This post carries the hand winch of a quad-towed bale trailer. It is the front member of a welded frame. Measure from the centre of the front foot's top face.
- Below, it is welded to the foot, a level plate that is clamped flat on the tow beam. An 8 mm hole in the plate's middle opens into the post, but the beam covers it from below.
- Above, it joins a level rail of 40 mm square tube that comes from the rear. The centrelines meet 558 mm up and 214 mm behind the datum, and the rail's end can be cut to match.
- The winch bolts to the front face with two M10 bolts, one above the other and 84 mm apart. The upper one is 50 mm below the frame's top corner, measured along the post.
- The rope pulls rearward with 4.4 kN, rising at about 21°. This tugs the lower bolt with up to 2.9 kN.
- The bolts must be reachable from behind.
- Needed: 500 a year, for use in rain and mud.

The winch hangs on two bolts through a hollow section, so the wall under the bolt heads matters as much as bending. I use 40 mm square tube in S355 to match the rail, with walls of 4 mm. The lower bolt pulls with 2.9 kN, and a washer spreads that over the wall. The bolts still have to be tightened lightly, because nothing inside the tube supports it.

Foot and rail put the post at 21° from upright and make it 598 mm long on the centreline. The foot end is sawn at 21°. The top is sawn at 34.5°, half the angle between post and rail.

Two 11 mm holes go straight through front and back, 36 and 120 mm down the centreline from the mitre. Through holes need no threads in the thin wall, and they let the bolts go in from behind, where their heads stay within reach.

Rain gets in around the bolts and collects at the foot, where it can only seep out between plate and tow beam. As drawn, the post misses the need for use in rain. It must get an 8 mm drain hole of its own, in the middle of one side wall, with its centre 10 mm above the foot to clear the weld.

CAD program (OpenSCAD, mm):

```openscad
// Front post. The origin is at its top, where its centreline meets the rail's; x runs down the post to the foot, and y toward the winch.

$fn = 96;

// sections: [width, height, wall, corner radius]
BOX_60 = [60, 60, 4, 8];
BOX_50 = [50, 50, 5, 8];  // hot-finished
BOX_40 = [40, 40, 3, 6];
HEAVY_40 = [40, 40, 4, 8];
PLATE = 8;
M10_HOLE = 11;
SPINE_FACE = BOX_60[0] / 2;
BEAM_FACE = BOX_50[0] / 2;
BEAM_Z = BEAM_FACE + BOX_60[2] - SPINE_FACE;  // the tow beam, which carries the front foot, has its rear end inside the trailer's 60 mm spine, on its floor
BEAM_TOP = BEAM_Z + BEAM_FACE;
RAIL_TOP = 610;
POST_LEAN = 21;
HALF = BOX_40[0] / 2;
RAIL_Z = RAIL_TOP - HALF;
FRONT_SEAT = BEAM_TOP + PLATE;
FRONT_MITRE = (90 - POST_LEAN) / 2;
FRONT_POST = [HEAVY_40, (RAIL_Z - FRONT_SEAT) / cos(POST_LEAN), -FRONT_MITRE, POST_LEAN];  // section, length, start and end mitres
WINCH_BOLT_Z = [-50, -134];

POST_HOLES = [for (z = WINCH_BOLT_Z) [-z - HALF * tan(FRONT_MITRE), 0]];

section = FRONT_POST[0];
length = FRONT_POST[1];
start = FRONT_POST[2];
end = FRONT_POST[3];

w = section[0];
h = section[1];
wall = section[2];
r = section[3];

module rounded_rect(width, height, radius) {
    offset(r = radius)
        square([width - 2 * radius, height - 2 * radius], center = true);
}

// A rounded tube along x, overlong at both ends.
module tube() {
    translate([-w, 0, 0])
        rotate([90, 0, 90])
            linear_extrude(height = length + 2 * w)
                difference() {
                    rounded_rect(w, h, r);
                    rounded_rect(w - 2 * wall, h - 2 * wall, r - wall);
                }
}

// side view between the two mitres
module mitred() {
    linear_extrude(height = 2 * h, center = true)
        polygon([
            [-w * tan(start), -w],
            [length - w * tan(end), -w],
            [length + w * tan(end), w],
            [w * tan(start), w]
        ]);
}

module holes() {
    for (p = POST_HOLES)
        translate([p[0], 0, p[1]])
            rotate([90, 0, 0])
                cylinder(h = 2 * w, d = M10_HOLE, center = true);
}

difference() {
    intersection() {
        tube();
        mitred();
    }
    holes();
}
```
